- Hollow output shaft of a worm reducer for a roller door. It carries the worm wheel and drives the door's journal.
- Datum: the wheel's middle plane, on the output axis.
- Journal: 25 mm with an 8 mm key, pushed in from either side. The reducer's end faces are at ±46 mm.
- Two 6008 bearings (40 x 68 x 15), inner faces at ±21.5 mm. Outside them, 40 mm lip seals run as far as ±45.5 mm.
- Bronze wheel rim: bore 48 mm, 20 mm wide, centred on the datum, with six 5.5 mm holes on a 58 mm circle.
- A worm crosses beside it: stay within 38 mm of the axis.
- Load: 70 Nm peak at up to 167 rpm, and 373 N of curtain pull at one end.
- Runs in oil. 4,000 a year.

One piece of C45, turned from bar, does the work of shaft and wheel centre. It is 92 mm long, flush with both end faces, and its Ø25 bore and 8 mm keyway run right through, so either side can drive.

The rim slides onto a Ø48 seat against a Ø67 flange, 33.5 mm from the axis. The flange is 6 mm thick and tapped for six M5 screws. At 70 Nm they must hold 70 / 0.029 = 2.4 kN by friction. Six at about 6 kN of preload give 6 x 6 x 0.12 = 4.3 kN.

The same Ø48 forms both bearing shoulders, just below the 49.2 mm of the inner rings. The Ø40 seats are ground 0.01 mm over size for a light press, and the seal lips run on the same ground surface. At the keyway's corners 3.7 mm of steel remain. Torsion in the Ø40/25 tube is only about 7 MPa.

The part in FreeCAD (millimetres):

```python
"""Output hub."""

import math
import FreeCAD as App
import Part
from FreeCAD import Vector

B6008 = (40, 68, 15, 49.2)
K5 = 0.01
SPIGOT_X = 46
BEARING_X = 21.5  # inner faces of the output bearings
RIM_W = 20
RIM_BORE = 48
RIM_PCD = 58
RIM_SCREWS = 6
HUB_BORE, HUB_KEY, HUB_KEY_TO, HUB_FLANGE_D, HUB_FLANGE = 25, 8, 15.8, 67, 6  # Ø25 H8 with DIN 6885 keyway, 28.3 across
HUB_STEPS = [(B6008[0] + K5, -SPIGOT_X, -BEARING_X), (RIM_BORE - 0.02, -BEARING_X, RIM_W / 2), (HUB_FLANGE_D, RIM_W / 2, RIM_W / 2 + HUB_FLANGE),
             (RIM_BORE, RIM_W / 2 + HUB_FLANGE, BEARING_X), (B6008[0] + K5, BEARING_X, SPIGOT_X)]


def polar(r, angle):
    return r * math.cos(math.radians(angle)), r * math.sin(math.radians(angle))


def circle_of(pcd, count, first=0):
    return [polar(pcd / 2, first + 360 * k / count) for k in range(count)]


def turned(profile):
    """Revolves a closed profile of (radius, height) about the z axis."""
    points = [Vector(r, 0, z) for r, z in profile]
    face = Part.Face(Part.makePolygon(points + points[:1]))
    return face.revolve(Vector(0, 0, 0), Vector(0, 0, 1), 360)


def stepped(steps, edge):
    """The contour of a shaft from its (diameter, from, to) steps, with a chamfer at both ends and on the edge of each larger shoulder."""
    points = []
    for k, (d, z0, z1) in enumerate(steps):
        points += [(d / 2 - edge, z0), (d / 2, z0 + edge)] if k == 0 or steps[k - 1][0] < d - 2.5 else [(d / 2, z0)]
        points += [(d / 2, z1 - edge), (d / 2 - edge, z1)] if k == len(steps) - 1 or steps[k + 1][0] < d - 2.5 else [(d / 2, z1)]
    return points


def make_output_hub():
    bore = [(HUB_BORE / 2 + 1, SPIGOT_X), (HUB_BORE / 2, SPIGOT_X - 1), (HUB_BORE / 2, 1 - SPIGOT_X), (HUB_BORE / 2 + 1, -SPIGOT_X)]
    hub = turned(stepped(HUB_STEPS, 1) + bore)
    keyway = Part.makeBox(HUB_KEY_TO, HUB_KEY, 2 * SPIGOT_X, Vector(0, -HUB_KEY / 2, -SPIGOT_X))
    holes = [Part.makeCylinder(5 / 2, HUB_FLANGE, Vector(x, y, RIM_W / 2)) for x, y in circle_of(RIM_PCD, RIM_SCREWS)]
    return hub.cut([keyway] + holes)


result = make_output_hub()
Part.show(result)
```
